- Sheds 2 W from a TO-220 regulator into still cabinet air at up to 50 °C; aim for a rise under 25 K.
- Datum: the face that the regulator's back lies on is y = 0, its centre line x = 0, the board's top z = 0. The regulator is on the −y side, 10.1 mm wide, from z = 3.8 to 19.
- A 9.5 mm wide spring holds it: 2 mm rivet at z = 25.1, and a hook that passes through to the back between z = 28.2 and 31.3 to stop it turning.
- Two solder tags, 6 mm wide, tie the sink to board holes at x = ±14.7, y = −8. Their 2 mm rivets are at z = 8.
- Room: a choke behind from y = 3.8, a transformer in front from y = −26.4, a screw head at the side from x = 25.5; height 53 mm.
- 2,000 a year.

At 10 W/m²K, 2 W and 25 K call for 80 cm². A flat plate of that area would be 75 mm wide even at the full 53 mm height, so I fold one to save board room: a channel whose side walls turn outward and run back again. It fills 49.2 × 24.3 mm, stands 44.5 mm high and has about 98 cm², for a rise of 20 K.

The lower edge stands on the board, so air can't come in from below. Seven slots, 1.6 mm wide, cut the folds into eight fingers and let it through. In the side walls they start at y = −12, in front of the tags.

I laser-cut 1.21 mm 5052-H32, which bends well at an inside radius of one thickness, and anodise it black to radiate. The back wall has a 2.1 mm rivet hole and a 9.9 × 3.8 mm window, 0.2 mm clear of the spring on each side. Each side wall has a tag hole.

The model, in CadQuery:

```python
"""Large heat sink."""

import cadquery as cq

SINK_T, SINK_H, FINGERS, SLIT_W, SLIT_Y = 1.21, 44.5, 8, 1.6, -12
SINK_HALF = [(13.8, SINK_T / 2), (13.8, -22.5), (24, -22.5), (24, -2.2)]
CLIP_W = 9.5
CLIP_RIVET_Z = 25.1
WINDOW_W, WINDOW_H, WINDOW_Z = CLIP_W + 0.4, 3.8, 30.2
RIVET_HOLE = 2.1
TAG_RIVET_Z = 8
TAG_X, TAG_Y = SINK_HALF[0][0] + SINK_T / 2, -8  # on the side walls, so that the sink can't tip either way


def mirrored(half):
    return [(-x, y) for x, y in half[::-1]] + half


def beside(half, d):
    """The half section's centre line, moved sideways by d."""
    (x0, y0), (x1, y1), (x2, y2), (x3, y3) = half
    return [(x0 + d, y0 + d), (x1 + d, y1 + d), (x2 - d, y2 + d), (x3 - d, y3)]


def at_y(*ys):
    return lambda edge: any(abs(edge.Center().y - y) < 0.001 for y in ys)


outline = mirrored(beside(SINK_HALF, -SINK_T / 2)) + mirrored(beside(SINK_HALF, SINK_T / 2))[::-1]
bottom = SINK_HALF[1][1]
sink = (
    cq.Workplane("XY")
    .polyline(outline)
    .close()
    .extrude(SINK_H)
    # insides of the bends, then their outsides
    .edges("|Z")
    .filter(at_y(0, bottom + SINK_T / 2))
    .fillet(SINK_T)
    .edges("|Z")
    .filter(at_y(SINK_T, bottom - SINK_T / 2))
    .fillet(2 * SINK_T)
)

outer = SINK_HALF[-1][0]
slit_zs = [k * SINK_H / FINGERS - SLIT_W / 2 for k in range(1, FINGERS)]
sink = sink.cut(
    cq.Workplane("XY")
    .pushPoints([(0, SLIT_Y - outer, z) for z in slit_zs])
    .box(3 * outer, outer, SLIT_W, centered=(True, False, False))
)
sink = sink.cut(
    cq.Workplane("XY")
    .pushPoints([(x, -outer, z) for z in slit_zs for x in (-outer, outer)])
    .box(2 * SINK_T, outer, SLIT_W, centered=(True, False, False))
)

rivet_hole = cq.Workplane("XZ").center(0, CLIP_RIVET_Z).circle(RIVET_HOLE / 2).extrude(-SINK_T)
window = (  # keeps the clip from turning
    cq.Workplane("XZ")
    .center(0, WINDOW_Z)
    .rect(WINDOW_W, WINDOW_H)
    .extrude(-SINK_T)
    .edges("|Y")
    .fillet(0.3)
)
tag_holes = cq.Workplane("YZ").center(TAG_Y, TAG_RIVET_Z).circle(RIVET_HOLE / 2).extrude(TAG_X, both=True)

result = sink.cut(rivet_hole).cut(window).cut(tag_holes)
```
